- A wheelchair's 11 kg battery slides into a steel tray; a spring plunger from below keeps it there. This part carries the plunger.
- Datum: upper face of the tray floor, on which the battery rests.
- Tray floor: 1.9 mm thick, with a 13 mm hole.
- Plunger: thread M12 × 1.5, 20 mm long under its hexagon; 6 mm pin that stands 6 mm beyond the thread and draws back 6 mm.
- The thread's end must stay below the datum, and the pin must enter the battery by at least 5 mm.
- Load: a 5 g jolt pushes the battery against the pin with 540 N.
- Mud and water from below.
- 50 a year.

The tray floor is far too thin for an M12 thread, so the thread needs a boss under it. A length of 22 mm bright bar in S235 does this: it is sawn off, welded under the hole, and tapped afterwards so that the weld's heat cannot pull the thread.

The length sets the plunger's height. At 18.5 mm, the 20 mm thread stands 1.5 mm into the 1.9 mm floor and ends 0.4 mm below the battery. The pin then enters the battery by 5.6 mm, and comes fully clear when it is drawn.

The 22 mm outside leaves 5 mm of wall round the thread, and a ring 4.5 mm wide that bears on the tray round its 13 mm hole. The 540 N acts only a few millimetres above the weld, so it hardly bends the boss.

The part in CadQuery (millimetres):

```python
"""Catch boss. Z points up from its lower end, where the plunger's hexagon bears; its top meets the underside of the tray floor, 1.9 below the datum."""

import cadquery as cq

CATCH_BOSS = (22, 18.5)
CATCH_THREAD = (12, 1.5, 20)

result = (
    cq.Workplane("XY")
    .circle(CATCH_BOSS[0] / 2)
    .circle(CATCH_THREAD[0] / 2)
    .extrude(CATCH_BOSS[1])
)
```
